Please design the manifold for a hydraulic hedge cutter. It bolts to a flat deck with two M8 bolts. Datum is a point on the front face, at deck level.

Supply and return hoses join the front, 20 mm left and right of the datum and 33 mm up. Hoses to the motor leave left (feed) and right (return). All ports are G 1/2 with 28.6 mm bonded seals, and fitters use 27 mm spanners.

Two G 1/2 cartridges screw in from the rear. The flow regulator has seal bores of 16.5 mm to 50 mm deep and 14 mm to 58 mm. It takes oil at its nose, gives metered oil 22.5 mm deep and spills the rest 43.5 mm deep. The relief valve has a 14 mm bore to 37 mm, and connects 22.5 mm deep and at its nose. Seal bores need a 30° lead-in.

Pressure is 175 bar, flow up to 75 L/min, with no passage under 9 mm. The machine is overweight, so save mass. 200 a year.

Both cartridges connect 22.5 mm deep, and a 10 mm drilling takes the relief valve's nose on to the depth of the spill, so two cross holes can serve them. The left port's 10 mm hole runs 22.5 mm from the rear face, through the regulator's metered chamber and on to the relief valve. The right port's runs at 43.5 mm, and collects the spill, the relief valve's outlet and the motor's return. Two 11 mm galleries from the front ports complete the circuit. Every passage is a straight drilling that starts in a port or a cartridge cavity, so no plugs are needed.

The block is 98 × 127 × 50.8 mm, sawn from 6061-T6 flat bar. That is 1.7 kg before drilling, where steel would be 5 kg. Over the port threads 7.3 mm of wall remains: as in a thick tube, the stress at the bore is 17.5 MPa × (17.8² + 10.5²)/(17.8² − 10.5²) = 36 MPa, a small part of the alloy's strength.

With the ports 33 mm up, a 27 mm nut's corners stay 17 mm above the deck, room for the spanner. Each ported face is milled, drilled and tapped in one set-up, which keeps the seal faces square to their threads.

The model, in FreeCAD:

```python
"""Valve block. Oil enters by the left gallery at the regulator's nose. The metered flow leaves by the left port for the motor, and the
rest by the right cross hole, with the motor's return. The relief valve lies between the two cross holes.
The origin is at deck level, 63.5 mm behind the brief's datum; x runs to the right and y to the rear."""

from math import radians, tan
import FreeCAD as App
import Part
from FreeCAD import Vector

CLEAR = {5: 5.5, 6: 6.6, 8: 9, 10: 11, 12: 13.5, 14: 15.5, 16: 17.5}  # clearance holes
PORT_D = 20.96
PORT_CORE = 19
PORT_THREAD = 19
PORT_DEEP = 22
GALLERY = 11
BLOCK_X, BLOCK_LONG, BLOCK_HIGH = (-57, 41), 127, 50.8
PORT_Z = 33
GALLERY_X, RIGHT_PORT_Y, LEFT_PORT_Y, BLOCK_BOLTS = 20, 20, 41, [(-42, 8), (31, 49)]  # galleries, right port, left port, both bolts
RELIEF_X, CAVITY_THREAD, CHAMBER_DEEP, LEAD_IN = 10, 17, 28, (2, 30)  # each seal bore has a lead-in: length, angle
RELIEF_SEATS, REGULATOR_SEATS = [(14, 37)], [(16.5, 50), (14, 58)]  # the cartridges' seal bores: diameter, depth


def turned(points):
    """A solid of revolution about z, from its half profile (radius, z)."""
    outline = Part.makePolygon([Vector(r, 0, z) for r, z in points + points[:1]])
    return Part.Face(outline).revolve(Vector(0, 0, 0), Vector(0, 0, 1), 360)


def drilled(*steps):
    """A stepped hole along -z that ends in a drill's point. Steps: (diameter, depth)."""
    points, top = [(0, 0)], 0
    for d, depth in steps:
        points += [(d / 2, -top), (d / 2, -depth)]
        top = depth
    points.append((0, -depth - d / 2 * tan(radians(20))))
    return turned(points)


def facing(origin, way, x):
    way, x = Vector(*way), Vector(*x)
    return App.Placement(Vector(*origin), App.Rotation(x, way.cross(x), way, "ZXY")).toMatrix()


FRONT_PORTS = [facing((x, -BLOCK_LONG / 2, PORT_Z), (0, -1, 0), (0, 0, 1)) for x in (-GALLERY_X, GALLERY_X)]
RIGHT_PORT = facing((BLOCK_X[1], RIGHT_PORT_Y, PORT_Z), (1, 0, 0), (0, 1, 0))
LEFT_PORT = facing((BLOCK_X[0], LEFT_PORT_Y, PORT_Z), (-1, 0, 0), (0, 1, 0))
REGULATOR_AT, RELIEF_AT = (facing((x, BLOCK_LONG / 2, PORT_Z), (0, 1, 0), (1, 0, 0)) for x in (-GALLERY_X, RELIEF_X))
CROSS_D, RELIEF_DEEP = 10, BLOCK_LONG / 2 - RIGHT_PORT_Y
GALLERY_DEEP, RIGHT_DEEP, LEFT_DEEP = BLOCK_LONG / 2 + RIGHT_PORT_Y, BLOCK_X[1] + GALLERY_X, RELIEF_X - BLOCK_X[0]
LEAD_IN_WIDE = LEAD_IN[0] * tan(radians(LEAD_IN[1]))


def cavity(seats, *beyond):
    """For a cartridge: thread, chamber, and seal bores with their lead-ins."""
    points = [(0, 0), (PORT_D / 2, 0), (PORT_D / 2, -CAVITY_THREAD), (PORT_CORE / 2, -CAVITY_THREAD), (PORT_CORE / 2, -CHAMBER_DEEP)]
    top = CHAMBER_DEEP
    for d, depth in seats:
        points += [(d / 2 + LEAD_IN_WIDE, -top), (d / 2, -top - LEAD_IN[0]), (d / 2, -depth)]
        top = depth
    hole = turned(points + [(0, -top)])
    if beyond:
        hole = hole.fuse(drilled(*beyond)).removeSplitter()
    return hole


block = Part.makeBox(BLOCK_X[1] - BLOCK_X[0], BLOCK_LONG, BLOCK_HIGH, Vector(BLOCK_X[0], -BLOCK_LONG / 2, 0))
for places, way in ((FRONT_PORTS, (GALLERY, GALLERY_DEEP)), ([RIGHT_PORT], (CROSS_D, RIGHT_DEEP)), ([LEFT_PORT], (CROSS_D, LEFT_DEEP))):
    port = drilled((PORT_D, PORT_THREAD), (PORT_CORE, PORT_DEEP), way)
    for place in places:
        block = block.cut(port.transformed(place))
block = block.cut(cavity(REGULATOR_SEATS).transformed(REGULATOR_AT))
block = block.cut(cavity(RELIEF_SEATS, (CROSS_D, RELIEF_DEEP)).transformed(RELIEF_AT))
for x, y in BLOCK_BOLTS:
    block = block.cut(Part.makeCylinder(CLEAR[8] / 2, BLOCK_HIGH, Vector(x, y, 0)))

result = block.removeSplitter()
Part.show(result)
```
